- Soft layer of a car armrest, between a hard plastic substrate and a 1 mm vinyl skin. Both are glued to it.
- Datum: the substrate's flat rim face, a rounded oblong of 328 × 160 mm.
- From 18 mm inside that edge the substrate rises at 45° to a flat platform, 7.5 mm above the datum. The cushion sits on rim and platform.
- The skin is drawn over in one piece, so the outside needs a smooth, convex shape.
- Room: 20 mm above the datum, skin included.
- Load: an elbow with up to 500 N.
- Cabin air from -30 to 90 °C; burn test to ISO 3795.
- 120,000 a year.

Both faces are shaped: a dome outside, a stepped seat inside. Cutting that from slab foam would mean trimming every piece, so I mould it in polyurethane foam and get both faces in one shot.

The cushion stands 17.5 mm above the rim face, which leaves 10 mm of foam over the platform, where the elbow rests. Over the foot of the platform's slope it is about 15 mm thick, so the substrate's step is well buried.

The top is flat in the middle. About 34 mm in from the edge it starts to fall in one long curve, and it meets the rim face almost upright. The skin therefore finds no hollow to bridge and no sharp corner to stretch over, and the foam does not run out to a thin lip that would tear when it leaves the mould. With the skin on, the height is 18.5 mm, inside the 20 allowed.

The model, in FreeCAD:

```python
"""Cushion, modelled upside down: the substrate's rim face lies at z = 18.5 and the cushion's top at z = 1."""

import math
import FreeCAD as App
import Part
from FreeCAD import Vector

PAD_HALF = [(-159, 0), (-158.5, 36), (-156, 60), (-147.5, 72), (-133, 77.5), (-110, 79.5), (-50, 81), (20, 80.5), (92, 78),
            (132, 75), (149, 70), (162.5, 61), (168.5, 48), (170.5, 24), (171, 0)]
WIDEST, SEAM, CROWN_RUN = 18.5, 22, 40
SKIN_T = 1
DISH_Z, DISH_INSET = 11, 19


def spline(points, tangents, parameters):
    """Cubic B-spline through the points at the given parameters, with the exact derivatives at its ends."""
    count = len(points)
    t = [parameters[0]] + parameters + [parameters[-1]]
    second = points[0] + tangents[0] * ((parameters[1] - parameters[0]) / 3)
    last_but_one = points[-1] - tangents[1] * ((parameters[-1] - parameters[-2]) / 3)

    # tridiagonal system for the inner poles: eliminate forwards, substitute backwards
    rows = [(second, 0.0)]
    for i in range(1, count - 1):
        t0, t1, t2, t3, t4 = t[i - 1:i + 4]
        before = (t3 - t2) ** 2 / ((t3 - t1) * (t3 - t0))
        after = (t2 - t1) ** 2 / ((t3 - t1) * (t4 - t1))
        value, factor = rows[-1]
        pivot = 1 - before - after - before * factor
        rows.append(((points[i] - value * before) * (1 / pivot), after / pivot))
    inner = [last_but_one]
    for value, factor in reversed(rows[1:]):
        inner.append(value - inner[-1] * factor)
    poles = [points[0], second] + inner[::-1] + [points[-1]]

    curve = Part.BSplineCurve()
    curve.buildFromPolesMultsKnots(poles, [4] + [1] * (count - 2) + [4], parameters, False, 3)
    return curve


def pad_outline(z, inset):
    rear, front, wide = PAD_HALF[0][0], PAD_HALF[-1][0], max(y for _, y in PAD_HALF)
    mid, kx, ky = (rear + front) / 2, 1 - 2 * inset / (front - rear), 1 - inset / wide
    run = [0.0]
    for a, b in zip(PAD_HALF, PAD_HALF[1:]):
        run.append(run[-1] + math.dist(a, b))
    side = spline(
        [Vector(mid + (x - mid) * kx, y * ky, z) for x, y in PAD_HALF],
        [Vector(0, ky, 0), Vector(0, -ky, 0)],
        run,
    ).toShape()
    return Part.Wire([side, side.mirror(Vector(0, 0, 0), Vector(0, 1, 0))])


def crown(depth):
    """The pad's dome, so deep under its outer face."""
    turns = [math.radians(a) for a in (8, 20, 35, 52, 70, 90)]
    return Part.makeLoft([
        pad_outline(WIDEST - (WIDEST - depth) * math.cos(t) / math.cos(turns[0]),
                    CROWN_RUN - (CROWN_RUN - depth) * math.sin(t))
        for t in turns
    ], True, False, False, 8)


def dish(depth):
    """The substrate's raised platform, with walls at 45 degrees."""
    inset, z = DISH_INSET + 1.4 * depth, DISH_Z + depth
    return Part.makeLoft([pad_outline(h, inset + WIDEST - h) for h in (z, SEAM + 1)], True, True)


cushion = crown(SKIN_T).cut(dish(0))

result = cushion
Part.show(result)
```
